Each small motor in the arm carries its own amplifier board along one flank. The motor has no holes there, so the board needs a support that hangs from the motor's mounting plate. There are three to an arm, 4,500 a year.

Origin: the motor's axis in its mounting face; y runs back toward the encoder, z out toward the board. The flank is at z 20. The mounting plate lies on the face, and its underside is at y 0, with M3 threads at x ±9, z 29.5.

The board is 50 mm wide and 70 mm long and starts at y 3.5. It rests on a 3 mm spacer whose underside is at z 22. Its holes are at x 0, y 11.5 and 50.5, for M3 screws.

Board and plugs weigh under 100 g. Allow for 10 g knocks in transport, so 10 N across the board. The motor gets warm and must not be touched.

This is an angle: a foot under the plate and a tongue along the motor. I laser cut it from 1.5 mm DC01, bend it once and zinc plate it.

The tongue's back lies at z 20.5, 0.5 mm off the flank, and its front at z 22, where the spacer rests. It is 32 mm wide and runs to y 57.5, 7 mm past the last board hole. Two 4.2 mm holes take clinched standoffs, which sit flush at the back and so keep clear of the motor.

The foot reaches 14.5 mm out from the tongue's back and has two 3.4 mm holes. Its screws go up into the plate from below, so the bracket is fixed before the board covers them.

With 10 N at the board's middle, 38 mm from the foot, the bend sees 380 N mm. The section is 32 x 1.5²/6 = 12 mm³, so the stress is about 32 MPa, low for this steel.

The part in FreeCAD (millimetres):

```python
"""Small amplifier bracket. x and y are the brief's; z = 0 is the tongue's back, at the brief's z 20.5."""

import math
import FreeCAD as App
import Part
from FreeCAD import Vector

CLEARANCE = {2: 2.4, 3: 3.4, 4: 4.5, 5: 5.5, 6: 6.6, 8: 9}
CLINCH = {3: (4.2, 6.3, 1.5), 4: (5.4, 7.9, 2)}  # hole, body, height
FRAME_40 = {"board_holes": (8, 47), "bracket": 32}
BOARD_SETBACK = 3.5
AMP_BRACKET = {"thick": 1.5, "foot": 14.5, "screws_out": 9, "margin": 7}  # hangs from the motor plate, beside the motor's flank


def polar(r, degrees, about=(0, 0)):
    return about[0] + r * math.cos(math.radians(degrees)), about[1] + r * math.sin(math.radians(degrees))


frame = FRAME_40

b, t, half = AMP_BRACKET, AMP_BRACKET["thick"], frame["bracket"] / 2
end = BOARD_SETBACK + frame["board_holes"][1] + b["margin"]


def point(y, z):
    return Vector(-half, y, z)


def line(start, stop):
    return Part.LineSegment(point(*start), point(*stop)).toShape()


def bend(r):
    """A quarter turn of sheet, its inner radius one thickness."""
    return Part.Arc(*[point(*polar(r, a, (2 * t, 2 * t))) for a in (180, 225, 270)]).toShape()


profile = Part.Wire([
    line((end, t), (end, 0)),
    line((end, 0), (2 * t, 0)),
    bend(2 * t),
    line((0, 2 * t), (0, b["foot"])),
    line((0, b["foot"]), (t, b["foot"])),
    line((t, b["foot"]), (t, 2 * t)),
    bend(t),
    line((2 * t, t), (end, t)),
])
bracket = Part.Face(profile).extrude(Vector(2 * half, 0, 0))

# Only the four outer corners have edges as long as the sheet is thick
corners = [e for e in bracket.Edges if abs(e.Length - t) < 1e-4]
bracket = bracket.makeFillet(3, corners)

holes = [Part.makeCylinder(CLINCH[3][0] / 2, t + 2, Vector(0, BOARD_SETBACK + y, -1)) for y in frame["board_holes"]]
holes += [Part.makeCylinder(CLEARANCE[3] / 2, t + 2, Vector(s * (half - b["margin"]), -1, b["screws_out"]), Vector(0, 1, 0))
          for s in (-1, 1)]

result = bracket.cut(holes)
Part.show(result)
```
